Three power devices of a mains converter need cooling in a shallow air duct. Datum: the board's top, the sink's front end, and the plane on which the devices lie.
- Devices: 11.5, 7.5 and 3 W, held by M3 screws 16 mm above the board, 28.5, 46.5 and 58.5 mm from the front end. They rise to 20.5 mm, and their solder pads begin 1.5 mm ahead of the plane.
- Board: M3 screws from below, 7 mm behind the plane, 8.5 and 52.5 mm from the front end.
- Room: 14 mm behind the plane; 6.5 mm ahead of it, above the devices only; 32.8 mm high; 70 mm long.
- Air: up to 55 °C, along the length, about 3 m/s.
- Sink to stay below 105 °C.
- At mains potential.
- 40,000 a year.

The air runs along the part and the section never changes, so this is a sawn length of aluminium extrusion, 6063-T6, 64 mm long, then drilled and tapped.

A spine 4.5 thick takes the devices' screws and spreads their heat. Eight fins, 1 mm thick at a pitch of 3, reach back from it. The top three also run 6 mm forward over the devices, into space that is otherwise unused. Together this gives about 155 cm². At 40 W/m²K, 22 W raises the sink by 22 / (0.0155 × 40) = 35 °C, to about 90 °C in the hottest air.

Between the third and fourth fins the gap widens to 4 mm, so the M3 holes at 16 mm come out between fins and screw tips have room.

The foot is 4.5 thick for the board screws' threads. It stands 1.5 back from the device plane, and the spine starts 1.5 above the board, so bare metal keeps off the solder pads.

The part in CadQuery (millimetres):

```python
"""PFC heat sink."""

import cadquery as cq

SINK_X, SINK_W, SINK_H, SPINE, FIN, FIN_PITCH = 16, 13, 31, 4.5, 1, 3
FINS, EAVES, EAVE_W, HEEL = (3, 5), 3, 6, 1.5  # fins under and over the chips' screws; fins over the chips; the foot stands back from their pads
CHIP_Z, SCREW_GAP, SINK_SCREW_X = 16, 4, 9
PFC_SINK, PFC_CHIPS, PFC_FEET = (103.5, 167.5), (132, 150, 162), (112, 156)  # from y to y; bridge, switch, diode; screws

span = PFC_SINK
chips = PFC_CHIPS
feet = PFC_FEET


def patch(xs, zs):
    """A bar as long as the sink, between two values on x and z."""
    return cq.Workplane("XY", origin=(xs[0], 0, zs[0])).box(
        xs[1] - xs[0], span[1] - span[0], zs[1] - zs[0], centered=False
    )


levels = [CHIP_Z + way * ((SCREW_GAP + FIN) / 2 + i * FIN_PITCH) for way, count in zip((-1, 1), FINS) for i in range(count)]

sink = patch((-SPINE, 0), (HEEL, SINK_H)).union(patch((-SINK_W, -HEEL), (0, SPINE)))
for z in levels:
    sink = sink.union(patch((-SINK_W, EAVE_W if z in levels[-EAVES:] else 0), (z - FIN / 2, z + FIN / 2)))
sink = sink.edges("|Y").fillet(0.4)

chip_holes = (
    cq.Workplane("YZ")
    .pushPoints([(y - span[0], CHIP_Z) for y in chips])
    .circle(3 / 2)  # M3
    .extrude(-SPINE)
)
foot_holes = (
    cq.Workplane("XY")
    .pushPoints([(SINK_SCREW_X - SINK_X, y - span[0]) for y in feet])
    .circle(3 / 2)  # M3
    .extrude(SPINE)
)

result = sink.cut(chip_holes).cut(foot_holes)
```
